A model submarine has a dry room under a 5 mm PVC deck. A clear lid is screwed on to that deck, and the screws stand outside the lid's gasket, in the water. This part gives each screw its thread.

- Sits in a plain 5 mm hole through the deck.
- Takes an M3 stainless screw that reaches 5 mm below the deck's top face.
- No water may pass through or round it into the dry room.
- Must not stand above the deck's top, where the lid lies.
- Pull: 29 N from pressure at 0.2 bar, plus the screw's tightening. The lid comes off for every battery charge.
- Room under the deck: 3.9 mm deep, because a gear wheel slides past beneath, and 9 mm across.
- 16 a year, all for one boat.

The thread lies in the wet and the far end in the dry room, so the hole must be blind. I turn the bush from brass C360, which cuts cleanly and takes a stainless screw many times over.

It goes in from below. An 8 mm head bears on the deck's underside, so tightening the screw pulls the head against the deck and the adhesive only has to seal and to keep the bush from turning. The head is 3.5 mm high and passes under the 3.9 mm limit. The shank is 4.95 mm across, which leaves a thin bond line in the 5 mm hole, and it ends 0.1 mm below the deck's top so that the lid rests on the deck.

The drilling is 6.6 mm deep and the screw enters 4.9 mm, so it cannot bottom. Below the drill's point 0.9 mm of solid brass remains.

The part in build123d (millimetres):

```python
"""Deck bush. It is bonded in from below, and its screw draws the head against the deck. z = 0 is the deck's underside, and z points up to the lid."""

from build123d import *

UP = (Align.CENTER, Align.CENTER, Align.MIN)
DOWN = (Align.CENTER, Align.CENTER, Align.MAX)
GLUE = 0.1  # the shank ends so far below the deck's top, and is half as much thinner than its hole
EDGE = 0.3  # lead-in chamfer
DECK_T = 5
DECK_BUSH_D, DECK_BUSH_HEAD, DECK_BUSH_HEAD_L, DECK_BUSH_TAP = 5, 8, 3.5, 6.6  # blind, so that no thread leads into the dry room


def drilled(d, depth):
    """Cuts a blind hole down from the current places, ending in the drill's point."""
    Cylinder(d / 2, depth, align=DOWN, mode=Mode.SUBTRACT)
    with Locations((0, 0, -depth)):
        Cone(0, d / 2, 0.3 * d, align=DOWN, mode=Mode.SUBTRACT)


def rims(part, radius, *heights):
    """The circular edges of that radius about z at these heights."""
    return [e for e in part.edges().filter_by(GeomType.CIRCLE) if abs(e.radius - radius) < 1e-4 and any(abs(e.arc_center.Z - z) < 1e-4 for z in heights)]


shank, top = (DECK_BUSH_D - GLUE / 2) / 2, DECK_T - GLUE
with BuildPart() as bush:
    Cylinder(shank, top, align=UP)
    Cylinder(DECK_BUSH_HEAD / 2, DECK_BUSH_HEAD_L, align=DOWN)
    chamfer(rims(bush, shank, top) + rims(bush, DECK_BUSH_HEAD / 2, -DECK_BUSH_HEAD_L), EDGE)
    with Locations((0, 0, top)):
        drilled(3, DECK_BUSH_TAP)

result = bush.part
```
